An outdoor robot's lower body needs its left front wall, from the left wheel arch round the corner and across most of the nose. Datum: centre of the floor's underside, x to the tail, y to the right, z up.

- Floor: 640 × 360 mm, 4 mm thick, corners rounded by 4 mm; the wall stands on it, flush outside.
- Wheel arch: 130 mm radius about x = 146, z = 0.
- The wall from the right side ends on the nose at y = 42.
- The cover's rim lies at z = 76, with a 2 mm seal gap below it.
- A charging receiver of about 1.5 kg hangs on the nose. On this wall it needs an M5 thread at y = -75.5, z = 10.5; an M4 screw from inside at y = -62, z = 56; and passage for a cable gland 22 mm across at y = 0, z = 23. Between wall and receiver lies a 1.5 mm plate on sealant, 166 mm wide and centred on y = 0; the receiver's O-ring seals the gland's passage against it.
- Rain and road splash; joints must be watertight.
- 200 a year.

The wall has to close a watertight box and carry a light receiver, so weldability matters more than strength. I take 2 mm 5052-H32 sheet, cut by laser and folded once at the corner. The inside radius of 2 mm gives the 4 mm outside that the floor's corner has.

The wall runs from z = 4, the floor's top, to z = 74, which leaves the seal its 2 mm. Its rear end is cut to the arch's 130 mm radius, so the arch sheet meets it along nearly the whole edge.

At the nose the sheet ends square at y = 42 for a butt weld. That is 29 mm from the edge of the gland's hole, so the hole stays clear of the weld. The receiver's plate crosses the weld, so the bead is ground flush outside; left proud, it would hold the plate off its sealant. The gland's hole is 26 mm, 2 mm clear all round. A 2 mm sheet is too thin for a good M5 thread, so that place gets a 6.4 mm hole for a pressed-in nut. Its centre is 6.5 mm above the sheet's lower edge, and such a nut wants about 7 mm, so it is pressed in only after the wall is welded to the floor, which then backs the edge. The M4 screw passes a 5 mm hole.

The model, in CadQuery:

```python
"""Tub left."""

import cadquery as cq

LENGTH = 640
WIDTH = 360
CLEARANCE = 120
EDGE_R = 4
SEAM, SEAM_GAP = 75, 2
SHEET = 2
PLATE = 4
TUB_TOP = SEAM - SEAM_GAP / 2
NOSE_JOINT = 42
AXLE_X = 146
ARCH_R = 130
GLAND_HOLE = 26
PAD_Z = 206
PAD_BOLT = 75.5
PAD_BOLTS = [(x * PAD_BOLT, y * PAD_BOLT) for x in (-1, 1) for y in (-1, 1)]
PAD_GLAND = (0, -63)
NOSE_SCREWS = [(-62, -30), (62, -30)]
NOSE_HOLE = 5
NOSE_BOLTS = [(x, y) for x, y in PAD_BOLTS if y < 0]
CLINCH_HOLE = 6.4

NOSE = cq.Plane((-LENGTH / 2, 0, PAD_Z - CLEARANCE), (0, -1, 0), (-1, 0, 0))

inner_r = EDGE_R - SHEET

nose = (
    cq.Workplane("XY", origin=(0, 0, PLATE))
    .moveTo(-LENGTH / 2, NOSE_JOINT)
    .vLineTo(-WIDTH / 2 + EDGE_R)
    .tangentArcPoint((EDGE_R, -EDGE_R))
    .hLineTo(AXLE_X)
    .vLine(SHEET)
    .hLineTo(-LENGTH / 2 + EDGE_R)
    .tangentArcPoint((-inner_r, inner_r))
    .vLineTo(NOSE_JOINT)
    .close()
    .extrude(TUB_TOP - PLATE)
)

arch = cq.Workplane("XZ").center(AXLE_X, 0).circle(ARCH_R).extrude(WIDTH, both=True)
nose = nose.cut(arch)

for d, points in ((CLINCH_HOLE, NOSE_BOLTS), (NOSE_HOLE, NOSE_SCREWS), (GLAND_HOLE, [PAD_GLAND])):
    nose = nose.cut(cq.Workplane(NOSE).pushPoints(points).circle(d / 2).extrude(-SHEET))

result = nose
```
